Turning a pipette's knob must raise or lower its piston by 0.8 mm a turn. This part links knob, dial and piston. Heights are from its lower end.
- Piston: its head pushes up on the lower end, and a nose 3 mm across and 2.5 mm long centres it.
- Dial ring: a hexagonal hole, 6.13 mm across flats at its tightest, slides along the part between 0.9 and 27.5 and must turn with it.
- Acetal nut: M5 x 0.8, 12 mm long, fitted from the top. At the upper volume limit its lower face must be stopped at 32.6. At the lower limit it is 15.2 mm higher.
- Knob: a square socket, 3.2 mm across flats at its tightest, from 59.8 to a floor at 66.5. An M2 screw enters 5.5 mm through the floor.
- Loads: 9 N along the axis, and 50 N mm from the fingers.
- Greased, 15 to 40 °C. We need 20,000 a year.

The dial needs a sliding part that can't turn in its ring, and 6 mm hexagon bar supplies that shape without machining. Free-cutting brass turns and threads quickly and runs well in an acetal nut.

The hexagon is left for the first 32.6 mm. Its end face is the stop for the nut, so the upper limit needs no extra piece. A relief groove, 3.9 mm across and 2 mm long, lets the threading tool run out before that face. The M5 x 0.8 thread follows.

The top 7.1 mm is milled to a 3.2 mm square. Its corners are turned to 4 mm, because the nut has to pass over them and its thread is about 4.1 mm inside. The square is 0.4 mm longer than the socket, so the knob seats on the end face. It carries the dialling torque, and the M2 screw only clamps.

The lower end has a 3.2 mm hole, 3 mm deep. The piston's nose has 0.1 mm of play all round and doesn't reach the bottom, so the flat faces carry the thrust.

The part in build123d (millimetres):

```python
"""Spindle. Hexagon bar with an M5 thread; a solid square beyond the thread and an M2 hole take the knob."""

from build123d import *

SPINDLE_D = 5
PITCH = 0.8
UL_A_TURN = 10
UL_MIN, UL_SET, UL_MAX = 20, 50, 200
STROKE_MIN, STROKE_SET, STROKE_MAX = (ul / UL_A_TURN * PITCH for ul in (UL_MIN, UL_SET, UL_MAX))
RISE = STROKE_MAX - STROKE_SET
OVERRUN = PITCH / 2             # the dial's stops lie 5 µL outside the range
PARTITION_Z0 = 81.5
NUT_H = 12
NUT_Z = PARTITION_Z0 - NUT_H
SPINDLE_Z, SPINDLE_AF, SPINDLE_L, RELIEF_D, RELIEF_L = 24.5, 6, 66.5, 3.9, 2
HEX_L = NUT_Z - RISE - OVERRUN - SPINDLE_Z
KNOB_Z = PARTITION_Z0 + STROKE_SET - STROKE_MIN + OVERRUN
SOCKET_L = SPINDLE_Z + SPINDLE_L - KNOB_Z
SQUARE_AF, SQUARE_D, SQUARE_L, SQUARE_EDGE = 3.2, 4, SOCKET_L + 0.4, 0.2      # its corners pass the nut's thread
SCREW_D = 2
TAP_DRILL = 1.6
TAP_DEPTH = 8
NOSE_D, NOSE_L = 3, 2.5


def turned(*points):
    """A solid of revolution about z from (radius, height) points."""
    with BuildPart() as part:
        with BuildSketch(Plane.XZ):
            Polygon(*points, align=None)
        revolve(axis=Axis.Z)
    return part.part


r, corner, end, neck = SPINDLE_D / 2, SPINDLE_AF / 2 + 0.5, SQUARE_D / 2, SPINDLE_L - SQUARE_L
with BuildPart() as part:
    with BuildSketch():
        RegularPolygon(SPINDLE_AF / 2, 6, major_radius=False)
    extrude(amount=SPINDLE_L)
    add(turned((0, 0), (corner - 0.6, 0), (corner, 0.6), (corner, HEX_L), (RELIEF_D / 2, HEX_L), (RELIEF_D / 2, HEX_L + RELIEF_L), (r, HEX_L + RELIEF_L),
               (r, neck - r + end), (end, neck), (end, SPINDLE_L - SQUARE_EDGE), (end - SQUARE_EDGE, SPINDLE_L), (0, SPINDLE_L)), mode=Mode.INTERSECT)
    with BuildSketch(Plane.XY.offset(neck)):
        Circle(SPINDLE_D)
        Rectangle(SQUARE_AF, SQUARE_AF, mode=Mode.SUBTRACT)
    extrude(amount=SQUARE_L, mode=Mode.SUBTRACT)
    with Locations((0, 0, SPINDLE_L)):
        Hole(SCREW_D / 2, TAP_DEPTH - 1.5)
        Hole(TAP_DRILL / 2, TAP_DEPTH)
    Hole(NOSE_D / 2 + 0.1, NOSE_L + 0.5)

result = part.part
```
